A pouring manipulator slews on a bearing housing that sits on top of a tubular column. This part joins the two.

- Datum: the level face on which the housing's flange rests.
- Above: a flange 280 mm across and 25 mm thick, held by twelve M12 × 45 screws on a 248 mm circle, the first at 15°.
- Through the middle: the housing's neck, 225 mm in diameter, reaching 242 mm below the datum.
- Below: a mild steel tube, 270 mm outside with a 20 mm wall, cut to whatever length suits. The joint is permanent.
- Load: 13 kN m of overturning from any direction, repeated for 500,000 ladles.
- Surroundings: foundry sand and heat.
- Needed: 50 a year.

In the tube's 20 mm wall, M12 threads on a 248 mm circle would leave 3 mm inside, so the top gets a thicker ring, which leaves 5 mm. I turn it from thick S235 pipe, which welds readily to the column: 270 mm outside, 60 mm high.

The bore is 225.6 mm. The extra 0.6 mm lets the neck in after the weld has drawn the ring together.

The lower outside edge has an 18 mm bevel. What remains of the end face overlaps the tube's inner edge by 2 mm, so the weld fills almost the whole wall. As a ring 18 mm thick it has a section modulus of about 842,000 mm³, and 13 kN m gives 15 MPa.

The twelve threads are 26 mm deep for the 20 mm that the screws enter. They are tapped after welding, so that distortion does not shift them. The worst screw carries 4 × 13,000 / (12 × 0.248) = 17.5 kN.

The model, in FreeCAD:

```python
"""Column ring. z = 0 is the lower end, which is welded to the tube; the datum is the top face, at z = 60."""

import math
import FreeCAD as App
import Part
from FreeCAD import Vector

COLUMN_D = 270
RING_H, RING_BEVEL = 60, 18  # the weld fills the bevel flush, through 18 of the column's 20 mm wall
NECK_D = 225
COLLAR_CIRCLE = 248
COLLAR_SCREWS = 12
PITCH = {4: 0.7, 5: 0.8, 6: 1, 8: 1.25, 10: 1.5, 12: 1.75, 16: 2, 24: 3}


def polar(r, angle):
    return r * math.cos(math.radians(angle)), r * math.sin(math.radians(angle))


COLLAR_HOLES = [polar(COLLAR_CIRCLE / 2, (k + 0.5) * 360 / COLLAR_SCREWS) for k in range(COLLAR_SCREWS)]


def holes(part, d, depth, places):
    return part.cut([Part.makeCylinder(d / 2, depth, place, Vector(0, 0, -1)) for place in places])


def blind_thread(part, d, depth, places):
    """Tapped holes that run down from each place; the drill goes three pitches further."""
    part = holes(part, d, depth, places)
    return holes(part, round(d - PITCH[d] + 0.01, 1), depth + 3 * PITCH[d], places)


def lead_in(part, size, *rims):
    """Chamfers the round edges (diameter, z)."""
    edges = [e for e in part.Edges if isinstance(e.Curve, Part.Circle) and any(abs(2 * e.Curve.Radius - d) < 0.005 and abs(e.Curve.Center.z - z) < 0.005 for d, z in rims)]
    return part.makeChamfer(size, edges)


ring = Part.makeCylinder(COLUMN_D / 2, RING_H)
ring = ring.cut(Part.makeCylinder((NECK_D + 0.6) / 2, RING_H))  # the weld draws it in
ring = lead_in(ring, 1, (COLUMN_D, RING_H), (NECK_D + 0.6, RING_H))
ring = lead_in(ring, RING_BEVEL, (COLUMN_D, 0))
ring = blind_thread(ring, 12, 26, [Vector(x, y, RING_H) for x, y in COLLAR_HOLES])

result = ring
Part.show(result)
```
